- Job: carries a bench robot arm on a slotted table. 200 a year.
- Datum: centre of the top face, x to the right.
- Table: four M6 x 12 socket screws at x, y = ±105 mm, into slot nuts 6.5 mm high under the plate. Heads must not stand proud.
- Arm's foot, 128 mm across: four M6 x 25 screws on a 110 mm circle at 45, 135, 225 and 315 degrees, with 9 mm left for the plate. Two 5 x 12 mm dowels on the same circle at 0 and 180 degrees, fixed in the plate, 5 mm proud.
- Other arms and a cable mount: M6 threads at radius 85 mm (0, -20, -60, -120, -160, 180 degrees) and 66 mm (-45, -135 degrees).
- Load: up to 80 N m, tilting or twisting, when the arm's brakes slip.
- Room on the table: 280 mm square. People handle it; indoor use.

The table screws set the size. At ±105 mm, a 250 mm square leaves 20 mm from each screw's axis to the edge. Tilting by 80 N m puts 80 / 0.21 / 2 = 190 N on each of two screws, so strength isn't the issue. The thickness comes from the threads and heads.

At 12 mm, the foot screws get their full 9 mm of thread in aluminium, and a counterbore 6.5 mm deep sinks the 6 mm heads. The 5.5 mm left under each head lets the 12 mm screw reach 6.5 mm down, into the slot and its nut.

The dowel holes are reamed to 4.97 mm for a press fit. If the dowels alone took the twist, each would bear 80 / 0.11 = 730 N.

I mill it from 6061 plate on both sides, about 2 kg, and anodise it. All M6 threads go right through. The corners have a radius of 10 mm, and the outline and hole mouths are chamfered 0.3 mm for the hands that carry it.

CAD program (build123d, mm):

```python
"""Base plate. z = 0 is its underside; the brief's datum, the centre of the top face, lies at z = 12."""

import math
from typing import NamedTuple
from build123d import *

PITCH = {1.6: 0.35, 2: 0.4, 2.5: 0.45, 3: 0.5, 4: 0.7, 5: 0.8, 6: 1}
CLEAR = {1.6: 1.8, 2: 2.4, 2.5: 2.9, 3: 3.4, 4: 4.5, 5: 5.5, 6: 6.6}
DRILL_POINT = 0.3  # length of a 118 degree point, times the drill
PRESS = 0.03  # how tight a shaft or pin is that is pressed in
EDGE_BREAK = 0.3  # chamfer of cut edges that a hand meets
PLATE_SIDE, PLATE_T, PLATE_CORNER = 250, 12, 10
PLATE_SCREWS = 210  # square of the table screws
PLATE_SPARE = [(85, a) for a in (0, -20, -60, -120, -160, 180)] + [(66, a) for a in (-45, -135)]  # radius and angle of the holes for other arms
WELL_D, WELL_DEPTH = 11, 6.5  # counterbore for M6
FOOT_CIRCLE = 110
FOOT_BOLTS = (45, 135, 225, 315)
FOOT_DOWELS = (0, 180)
FOOT_DOWEL = 5
DOWN = (0, 0, -1)


class Bore(NamedTuple):
    """A drilled hole: its mouth and way, the drill and its depth at full size; a thread (size, pitch, depth), a countersink, a reamer."""

    at: tuple
    along: tuple
    d: float
    depth: float
    thread: tuple = ()
    sink: float = 0
    ream: float = 0

    def moved(self, place):
        return self._replace(at=point(place, self.at), along=way(place, self.along))


def polar(r, angle, z=0):
    return (r * math.cos(math.radians(angle)), r * math.sin(math.radians(angle)), z)


def circle_of(d, angles, z):
    return [polar(d / 2, a, z) for a in angles]


def point(place, at=(0, 0, 0)):
    return tuple(round(v, 4) for v in (place * Pos(*at)).position)


def way(place, along):
    return tuple(round(v, 6) for v in (place * Pos(*along)).position - place.position)


def tapped(at, along, size, depth, pitch=None):
    pitch = pitch or PITCH[size]
    return Bore(at, along, round(size - pitch, 2 if size < 4 else 1), depth + 1.5 * pitch, (size, pitch, depth))


def drill(bores):
    """Cuts the holes from the part that is being built."""
    cutters = []
    for bore in bores:
        r, lead = (bore.ream or bore.d) / 2, 0.3
        outline = [(0, -lead), (r, -lead), (r, bore.depth), (0, bore.depth + DRILL_POINT * bore.d)]
        if bore.thread:
            size, _, depth = bore.thread
            outline[1:2] = [(size / 2, -lead), (size / 2, depth), (r, depth)]
        if bore.sink:
            outline[1:2] = [(bore.sink / 2 + lead, -lead), (r, bore.sink / 2 - r)]
        flat = Face(Wire.make_polygon([(x, 0, z) for x, z in outline]))
        cutters.append(Plane(bore.at, z_dir=bore.along) * Solid.revolve(flat, 360, Axis.Z))
    add(cutters, mode=Mode.SUBTRACT)


def plate_bores():
    corners = [Bore((x * PLATE_SCREWS / 2, y * PLATE_SCREWS / 2, PLATE_T), DOWN, CLEAR[6], PLATE_T) for x, y in ((1, 1), (-1, 1), (-1, -1), (1, -1))]
    threads = [(FOOT_CIRCLE / 2, a) for a in FOOT_BOLTS] + PLATE_SPARE
    dowels = [Bore(at, DOWN, FOOT_DOWEL - 0.2, PLATE_T + 1, ream=FOOT_DOWEL - PRESS) for at in circle_of(FOOT_CIRCLE, FOOT_DOWELS, PLATE_T)]
    return corners + [tapped(polar(r, a, PLATE_T), DOWN, 6, PLATE_T + 2) for r, a in threads] + dowels


def plate_outline():
    with BuildSketch() as outline:
        RectangleRounded(PLATE_SIDE, PLATE_SIDE, PLATE_CORNER)
    return outline.sketch


with BuildPart() as plate:
    extrude(plate_outline(), amount=PLATE_T)
    drill(plate_bores())
    with Locations((0, 0, PLATE_T)), GridLocations(PLATE_SCREWS, PLATE_SCREWS, 2, 2):
        Hole(WELL_D / 2, WELL_DEPTH)
    underside, *_, top = plate.faces().sort_by(Axis.Z)
    chamfer(underside.edges() + top.edges(), EDGE_BREAK)

result = plate.part
```
